- Four of these stand in the sliding plate of each joint brake in a robot arm. When the plate rises, they stop a four-spoked ratchet.
- Heights are from the plate's underside. The plate is 2 thick, with holes reamed to 4.
- The ratchet is 1.5 thick. Its underside lies at 6 with the brake released, and at 4 with the plate risen.
- Released, the pin mustn't touch the ratchet. Engaged, it should meet the spoke's full thickness.
- Below the plate there is room for a radius of 3 about the pin's axis, and 3.5 of height.
- Worst blow: 470 N on one pin, sideways.
- The pin must not work loose upward.
- 7,200 a year.

The pin's length follows from the two positions. At 5.6 above the plate's underside it clears the released ratchet by 0.4. When the plate has risen, the ratchet's upper face lies at 5.5, and the tip's 0.1 chamfer begins just there, so the full shank meets all 1.5 of the spoke. A pin of 5.5 with a 0.3 chamfer would meet only 1.2, 0.3 too little.

The blow lands about 2.75 above the plate: 470 × 2.75 = 1,290 N mm, or about 200 MPa in a 4 mm shank. Heat-treated 42CrMo4 takes that repeatedly and resists denting by the spokes.

The shank is 4.03, a press fit in the reamed hole. A head of 5 x 0.8 seats under the plate, so that the pin can't climb out, and stays 0.5 inside the free radius. The 0.1 chamfer at the tip helps it in between the spokes. It is a plain bar-lathe part, turned and parted off, which suits thousands a year.

CAD program (OpenSCAD, mm):

```openscad
// Catch pin.

$fn = 96;

SLIDER_Z = 2;
RATCHET_Z = 8;
CATCH_D = 4;
CATCH_HEAD_D = 5;

catch_r = (CATCH_D + 0.03) / 2;
catch_top = RATCHET_Z - SLIDER_Z - 0.4;
chamfer = 0.1;

CATCH_SECTION = [
    [0, -0.8],
    [CATCH_HEAD_D / 2, -0.8],
    [CATCH_HEAD_D / 2, 0],
    [catch_r, 0],
    [catch_r, catch_top - chamfer],  // the chamfer begins at the risen ratchet's upper face
    [catch_r - chamfer, catch_top],
    [0, catch_top]
];

module pin() {
    rotate_extrude()
        polygon(CATCH_SECTION);
}

pin();
```
